- Outer part of a prosthetic finger, used for index and little finger. A cord curls it and a rubber band straightens it.
- Datum: its hinge axis; X to the finger's end, Z to the back.
- Finger segment: a tongue 6.6 mm wide with a 5.6 mm end radius, in a hollow of 7.3 mm radius. The tongue's underside is 7 mm below the axis. A fin on it ends at X 4.4, Z 8.4 and is the stop when straight.
- Movement: 0 to 90°.
- Hinge pin: 13.6 mm long, 5.7 across, head 7.5 × 5.2 × 1.4 mm, with barbs at its other end.
- Band: 1.3 mm high, looped round the segment's fin and this part.
- Cord: 0.8 mm, arriving 4.3 mm below the axis and ending here.
- Neighbouring fingers are 17 mm away.
- Knock: 30 N on the pad at X 22.5, which puts up to 157 N in the cord.
- 80 a year.

The cord's end decides the inside. It is knotted round a bar, 4 × 3.2 mm with round edges, between two recesses in the gripping side. The bar spans only 2.6 mm, so 157 N bends it with about 15 MPa, where PLA bears 45. The knot stays below the surface, out of the grip.

A fork 13.6 mm wide, as long as its pin, straddles the tongue in a 7.2 mm slot. Each cheek is 3.2 mm: one keys the pin's head, the other hides its barbs. The fork's heel has a 6.8 mm radius, which leaves 0.5 mm in the hollow, so the pin alone is the bearing.

A fin on the back starts 0.1 mm from the segment's fin, meets it as the straight stop, and hooks the band under a lip.

The nose reaches 42 mm and curves toward the grip, as a bent end joint would. I print the tip in PLA on its back, with supports and the layers along the finger.

The model, in build123d:

```python
"""Short fingertip."""

from math import atan2, cos, hypot, sin
from build123d import *

PLAY = 0.3  # running pins on their diameter, tongues on each side
SEAT = 0.2  # on each side of the pin's keyed head
SWING = 0.4  # between the slot's end and the tongue's underside, at 90°
FIN_GAP = 0.1  # between the fins that stop a straight joint
LEAD_IN = 0.4
FAR = 30  # reach of a cut that runs out of a piece
PIN_HOLE, PIN_FLAT = 6, 2.35  # the flat from the axis
PIN_R = (PIN_HOLE - PLAY) / 2
PIN_HEAD = (7.5, PIN_FLAT + PIN_R)
TALL_HEAD = (5.8, 7.4)  # of other pins; this tip's pin has PIN_HEAD
HEAD_T = 1.4
PIN_NECK = 1.8
BARB_L = 1
LEDGE = 1.2  # length of the ledges' ramp; the narrow part after it, which the barbs catch behind, is shorter by LEAD_IN
LEDGE_HALF = PIN_NECK + SEAT / 2  # the ledges centre the neck, so that each barb keeps a catch of 0.4 at least
SLOT = 7.2
FIN_W = 4.6
LIP = 0.7
BAND_H = 1.3
FRONT_FIN, TIP_FIN_END, TIP_TOP = 4.4, 14.5, 8.4  # from the tip pin
BAND_ROOM = 1.2  # beyond a hook's lip
REAR_R, FRONT_R = 7, 5.6
FORK_R = 6.8
FINGER_W, THUMB_W = 13.6, 17
SHORT_TIP = 42
NOSE = 21
NOSE_ROWS = [(0, 1, -FORK_R, TIP_TOP, 3.6), (0.14, 0.99, -7.2, 7.5, 4.3), (0.33, 0.97, -8.8, 5.1, 5),
             (0.57, 0.92, -10.4, 1.8, 5.3), (0.76, 0.84, -10.6, -0.8, 4.6), (0.9, 0.66, -9.9, -2.9, 3.3),
             (0.975, 0.4, -8.7, -4.7, 1.9), (1, 0.15, -7.5, -6.1, 0.65)]
FORK_CORNER = 1.6
TIE_L, TIE_W, TIE_ROOF, TIE_CORNER = 16.5, 6.4, -0.5, 2.4  # the knot's recess
TIE_BAR, TIE_BAR_R, TIE_BAR_AT = (4, 3.2), 1.2, (20, -4.4)  # along the cord and across it
TIE_EYE = 2.6  # all that the bar spans, between two walls of the recess's full depth
CORD_GROOVE = 2.3
UPRIGHT = Rot(0, 90, 0)
REVERSED = Rot(0, 0, 180)
FINGERTIP_PIN_AT, THUMB_TIP_PIN_AT = (Pos(0, width / 2, 0) * REVERSED * UPRIGHT for width in (FINGER_W, THUMB_W))


def block(x0, x1, width, z0, z1, y=0):
    return Solid.make_box(x1 - x0, width, z1 - z0, Plane((x0, y - width / 2, z0)))


def pin_seat(length, head=TALL_HEAD):
    """Head pocket, bore with a flat and a lead-in, two ramped ledges that the barbs snap past, and the counterbore that they open in."""
    r, step = PIN_HOLE / 2, length - BARB_L - SEAT
    ramp = step - LEDGE + LEAD_IN
    with BuildPart() as seat:
        with BuildSketch(Plane.XY.rotated((0, 90, 0))):
            Polygon((0, HEAD_T), (r + LEAD_IN, HEAD_T), (r, HEAD_T + LEAD_IN), (r, step), (0, step), align=None)
        revolve(axis=Axis.Y)
        with Locations((0, 0, -PIN_FLAT - PLAY / 2)):
            pocket = (head[0] + 2 * SEAT, head[1] + SEAT + PLAY / 2)
            Box(pocket[0], 2 * length, pocket[1], align=(Align.CENTER, Align.CENTER, Align.MIN), mode=Mode.INTERSECT)
            Box(pocket[0], 2 * HEAD_T, pocket[1], align=(Align.CENTER, Align.CENTER, Align.MIN))
        with BuildSketch():
            Polygon((LEDGE_HALF, step), (LEDGE_HALF, ramp), (LEDGE_HALF + LEDGE, ramp - LEDGE), (LEDGE_HALF + LEDGE, step), align=None)
            mirror(about=Plane.YZ)
        extrude(amount=r, both=True, mode=Mode.SUBTRACT)
        with BuildSketch(Plane.XZ.offset(-step)):
            Circle(r + SEAT / 2)
        extrude(amount=step - length - SWING)
    return seat.part


def hook(stop, end, root, seat, top, rise=0):
    """A band hook: its square end is the joint's straight stop, its round end has a lip over the band."""
    way, span = (1 if end > stop else -1), abs(end - stop)
    lean = atan2(rise, span - LIP)
    under_lip = seat + BAND_H + SEAT
    rows = [(root, LIP), (under_lip, LIP), (under_lip + LIP, 0), (top - LEAD_IN, 0), (top, LEAD_IN)]
    with BuildPart() as fin:
        for z, inset in rows:
            half, centre = FIN_W / 2 - inset, span / cos(lean) - FIN_W / 2
            with BuildSketch(Plane((stop, 0, z), x_dir=(way * cos(lean), 0, sin(lean)), z_dir=(-way * sin(lean), 0, cos(lean)))):
                with BuildLine():
                    Polyline((centre, half), (0, half), (0, -half), (centre, -half))
                    ThreePointArc((centre, -half), (centre + half, 0), (centre, half))
                make_face()
        loft(ruled=True)
    return fin.part


def band_pocket(start, end, floor, corner=3, slope=0):
    """floor: its height over the pin, from where it rises by the slope."""
    stretch = hypot(1, slope)
    with BuildPart() as pocket:
        with BuildSketch(Plane((0, 0, floor), x_dir=(1, 0, slope), z_dir=(-slope, 0, 1))):
            with Locations((stretch * (start + end) / 2, 0)):
                RectangleRounded(stretch * abs(end - start), SLOT, corner)
        extrude(amount=FAR / 2, dir=(0, 0, 1))
    return pocket.part


length = SHORT_TIP
width = FINGER_W
nose_length = NOSE
rows = NOSE_ROWS
droop = 0
pin_at = FINGERTIP_PIN_AT
head = PIN_HEAD
tunnel_z = TIE_BAR_AT[1]

def section(x, w, z0, z1, corner):
    with BuildSketch(Plane.YZ.offset(x)) as outline:
        with Locations((0, (z0 + z1) / 2)):
            RectangleRounded(w, z1 - z0, corner)
    return outline.sketch.face()

nose = [section(length - nose_length * (1 - along), width * share, *(z - droop * max(along, 0) for z in heights), corner)
        for along, share, *heights, corner in rows]
with BuildPart() as tip:
    loft([section(-FORK_R, width, -FORK_R, TIP_TOP, FORK_CORNER), nose[0]], ruled=True)
    loft(nose)
    # the fork's heel is round about the pin
    with BuildSketch(Plane.XZ):
        Rectangle(FAR, FAR, align=Align.MAX)
        Circle(FORK_R, mode=Mode.SUBTRACT)
    extrude(amount=FAR, both=True, mode=Mode.SUBTRACT)
    add(block(-FAR, REAR_R + SWING, SLOT, -FAR, FAR), mode=Mode.SUBTRACT)
    add(band_pocket(0, TIP_FIN_END + BAND_ROOM + 1, FRONT_R), mode=Mode.SUBTRACT)
    add(hook(FRONT_FIN + FIN_GAP, TIP_FIN_END, FRONT_R - 1, FRONT_R, TIP_TOP))
    # two knot recesses on the gripping side; the cord's way round the wall between them leaves the tie bar
    recess, spacing = (TIE_L - TIE_BAR[0]) / 2, (TIE_L + TIE_BAR[0]) / 2
    with BuildSketch(Plane.XY.offset(TIE_ROOF)):
        with Locations((TIE_BAR_AT[0], 0)), GridLocations(spacing, 0, 2, 1):
            RectangleRounded(recess, TIE_W, TIE_CORNER)
    extrude(amount=-FAR, mode=Mode.SUBTRACT)
    with BuildSketch(Plane.XZ):
        with Locations((TIE_BAR_AT[0], TIE_ROOF)):
            Rectangle(spacing, FAR, align=(Align.CENTER, Align.MAX))
        with Locations(TIE_BAR_AT):
            RectangleRounded(*TIE_BAR, TIE_BAR_R, mode=Mode.SUBTRACT)
    extrude(amount=TIE_EYE / 2, both=True, mode=Mode.SUBTRACT)
    # the tunnel to them from the fork
    with BuildSketch(Plane.YZ), Locations((0, tunnel_z)):
        Circle(CORD_GROOVE / 2)
    extrude(amount=TIE_BAR_AT[0] - spacing / 2, mode=Mode.SUBTRACT)
    with Locations(pin_at):
        add(pin_seat(width, head), mode=Mode.SUBTRACT)

result = tip.part
```
